This is the output of a robot's shoulder joint: it joins reducer and bearing to the next link. z = 0 is the bearing's front face; the next link lies toward −z.

- Bearing inner ring: bore Ø28, 0 to 18, outside Ø108.
- Reducer cup behind it: bore Ø28, from 18 to 30.
- Both have eight evenly spaced places for M8 on Ø40 (clear in the ring, threaded in the cup) and, each midway between two of these, four holes Ø5.06 on Ø44. They must end up coaxial.
- Next link: a collar bored Ø128 from −0.5 to −14 and open at Ø122 beyond, with sixteen countersunk M4 holes at z = −6.4 and, midway between two of them, a 4 mm clocking slot.
- A cable tube, Ø15.96, is glued into the middle, its shoulder at 22.

The joint peaks at 459 N m, and at 520 when its brake slips. Grease behind the bearing mustn't get out. Any bought bearing and reducer must fit any flange. We make 200 a year.

One pilot, Ø27.98 and 22 mm long, centres both ring and cup, so no second fit can fight it. An O-ring groove in it keeps the grease from creeping along the pilot. The screw and pin holes run right through cup and ring, though, and lead past the O-ring: thread locker on the M8 screws and a thin film of anaerobic sealant on both faces of the ring must close them.

Eight M8 screws clamp the stack with about 28 kN each. Under a head that is 28,000 / 69 mm² = 405 MPa, which would crush 6061; hence 7075-T6. At a friction of 0.12 they carry about 540 N m, little more than the brake's 520. So four hardened 5 mm pins, pressed into the flange, stop any slip within 0.06 mm. If they took it all, each would press on the 10.5 mm of hole with 113 MPa.

The web is 11 mm thick. A rim Ø127.9 enters the link's collar and has sixteen M4 threads and a hole for the clocking pin.

The flange is turned from both sides. The pin holes are reamed on the mill, within 0.01 mm of place, so the pins find the 0.06 mm of room in any bought set.

The part in build123d (millimetres):

```python
"""Large output flange."""

from functools import cache
from types import SimpleNamespace as Sizes
from build123d import *

GAP = 0.5
BAND_T = 2
SLIP = 0.045
TRUE_FIT, STANDOFF, PCB_T = 0.01, 18, 1.6  # a side: play of the pilots that centre a gear set; the boards and their standoffs
REAMED_UNDER = 0.02
READ_H = 4
READ_GAP = 0.3
ENCODER_T = 3
PRELOAD_H = 2


def joint_size(name, kit, **sizes):
    """One size of joint, along z from the output face. What follows from its sizes is worked out here."""
    j = Sizes(name=name, **kit, **sizes)
    j.body, j.collar_r, j.room = j.r + 1, j.r - BAND_T, j.r + 1 - j.wall
    j.seat_r, j.seat_z = j.ring + SLIP, j.ring_w + j.case_flange
    j.bulkhead_z = j.seat_z + j.bulkhead
    j.gear_z, j.pilot_z = j.ring_w + j.cup_l, j.ring_w + 4
    j.wave_z, j.front_z = j.gear_z - j.spline_w, j.gear_z + 6 + PRELOAD_H
    j.motor_z = j.front_z + j.ball[2]
    j.plate_z = j.motor_z + j.stator_l + 3
    j.rear_z, j.back_z = j.plate_z - 3, j.plate_z + j.ball[2] + 1.5
    j.hub_z, j.board_z = j.rear_z + j.ball[2], j.back_z + STANDOFF
    j.tube_end = j.board_z + PCB_T + READ_H + READ_GAP + ENCODER_T
    j.shaft_r, j.wall_r, j.boss_r = j.ball[0] / 2, (j.stator + j.barrel) / 2, j.body - j.boss_in
    j.seam_z, j.socket_r = j.hoop - j.collar + 1.15 * j.seam_m, j.board - 5.5
    return j


LARGE_KIT = dict(kit="Large", ball=(25, 37, 7), seal=32, preload=(0.45, 90), circlip=(1.5, 1), tube=(7, 8.5), tube_ball=(17, 23, 4), tube_seal=25, tail=11, hub=14, root=19, star=23, spoke=5, pawl=18,
                 encoder=17, head_r=14.5, posts=39, lead=32.5, lead_hole=8.5, board=43, board_bore=10.5, bus="Power socket", pitch=5, pin=2.4, socket=(8, 9), core=3.6)
LARGE = joint_size("Large", LARGE_KIT, r=73.5, tee=84, branch=100, top=94, seam=(33, 79), brim=(55, 85), crease=(-48, 48), swell=3, crown=71, collar=14, hoop=3.5,
                   wall=5, spigot=64, hollow=64, seam_m=4, seam_n=16, seam_screw=16, boss_in=9, ring=69, race=54, ring_bore=14, ring_w=18, ring_bolts=63, ring_m=5, ring_n=12, ring_screw=30,
                   case_flange=6, bulkhead=13, neck=57.5, barrel=56.5, cup=41, cup_l=42, cup_boss=26, spline=55, spline_w=17, spline_bolts=50, spline_m=5, spline_n=16, spline_screw=25,
                   web=11, hub_bolts=20, hub_pair=22.5, hub_m=8, hub_screw=40, hub_pins=22, hub_pin=(5, 40), cord=1.5, stator=50, stator_l=40, rotor=29, clutch=(0.7, 380), cable_way=63.5, motor_core=2.6,
                   ratio=120, rated=280, peak=459, speed=120, watts=750, gear=32, grams=(1500, 620, 190, 230, 1050, 330))
O_RING_Z = 4
KEY_SUNK = 1.2
PITCH_OF = {2: 0.4, 3: 0.5, 4: 0.7, 5: 0.8, 6: 1, 8: 1.25, 10: 1.5}
CLEAR = {2: 2.4, 3: 3.4, 4: 4.5, 5: 5.5, 6: 6.6, 8: 9, 10: 11}
SINK = 0.3  # a countersunk head lies so far under the face
TO_X = Rot(0, 90, 0)


def half_section(*corners):
    """A sketch to revolve about z: corners (r, z), or (r, z, chamfer)."""
    points = []
    for before, corner, after in zip(corners[-1:] + corners, corners, corners[1:] + corners[:1]):
        here = Vector(corner[:2])
        points += [here + (Vector(other[:2]) - here).normalized() * corner[2] for other in (before, after)] if corner[2:] else [here]
    with BuildSketch(Plane.XZ) as sketch:
        Polygon(*points, align=None)
    return sketch.sketch


def turned(*corners):
    with BuildPart() as part:
        revolve(half_section(*corners), Axis.Z)
    return part.part


def ring(inner, outer, z0, z1, edge=0):
    return turned(*[(r, z, edge) if edge and r else (r, z) for r, z in ((inner, z0), (outer, z0), (outer, z1), (inner, z1))])


def cut(tool, places=(Location(),)):
    add([place * tool for place in places], mode=Mode.SUBTRACT)


@cache
def hole(d, depth, above=1):
    return ring(0, d / 2, -depth, above)


@cache
def tapped(m, depth):
    """A blind thread, with the core hole and the drill's point below it."""
    core, drilled = (m - PITCH_OF[m]) / 2, depth + 2.5 * PITCH_OF[m]
    return turned((0, 0.5), (m / 2, 0.5), (m / 2, -depth), (core, -depth), (core, -drilled), (0, -drilled - 0.6 * core))


def below(seats, depth):
    return [seat * Pos(0, 0, -depth) for seat in seats]


def circle_of(radius, angles, z=0):
    angles = [(k + 0.5) * 360 / angles for k in range(angles)] if isinstance(angles, int) else angles
    return [Rot(0, 0, angle) * Pos(radius, 0, z) for angle in angles]


def both(value):
    return -value, value


def seam_seats(j):
    return [place * TO_X for place in circle_of(j.collar_r - SINK, j.seam_n, j.seam_z)]


def key_seat(j):
    """The inner end of the pin, which is as thick and as long as the seam's screws."""
    return Pos(j.collar_r - KEY_SUNK - j.seam_screw, 0, j.seam_z) * TO_X


def spigot_threads(j, at=Location()):
    return [at * seat for seat in below(seam_seats(j), j.collar_r - SINK - j.spigot + SLIP)]


def hub_seats(j, z):
    """Eight screws, in pairs between the drive pins."""
    return circle_of(j.hub_bolts, [middle + side for middle in range(45, 360, 90) for side in both(j.hub_pair)], z)


def pin_seats(j, z):
    """Four hardened pins carry the joint's torque from the flexspline through the bearing's inner ring into the output flange, whatever the screws' friction gives.
    The pilot alone centres the three. The pins stand close to their places in the flange, and have enough room in ring and flexspline for any of these to go on."""
    return circle_of(j.hub_pins, range(0, 360, 90), z)


j = LARGE

rim, face, pilot, bore = j.spigot - SLIP, -j.collar, j.ring_bore - TRUE_FIT, j.tube[1] - 0.5
thread = j.seam_screw - (j.collar_r - SINK - j.spigot) + 2 * PITCH_OF[j.seam_m]
recess, floor, half = rim - thread - 2.5 * PITCH_OF[j.seam_m] - 2.5, j.ring_bore - 0.75 * j.cord, 0.7 * j.cord
with BuildPart() as part:
    revolve(half_section((bore, -j.web, 0.5), (recess, -j.web), (recess, face), (rim, face, 0.6), (rim, -GAP, 0.3), (j.race - 1, -GAP), (j.race - 1, 0), (pilot, 0), (pilot, O_RING_Z - half), (floor, O_RING_Z - half),
                         (floor, O_RING_Z + half), (pilot, O_RING_Z + half), (pilot, j.pilot_z, 0.5), (bore, j.pilot_z, 0.15)), Axis.Z)
    cut(hole(CLEAR[j.hub_m], j.web + 1), hub_seats(j, 0))
    cut(hole(j.hub_pin[0] - REAMED_UNDER, j.web + 1), pin_seats(j, 0))
    cut(tapped(j.seam_m, thread), spigot_threads(j, Pos(0, 0, -GAP)))
    cut(turned((0, -1 - 0.3 * j.seam_m), (j.seam_m / 2, -1), (j.seam_m / 2, j.seam_screw), (0, j.seam_screw)), [Pos(0, 0, -GAP) * key_seat(j)])

result = part.part
```
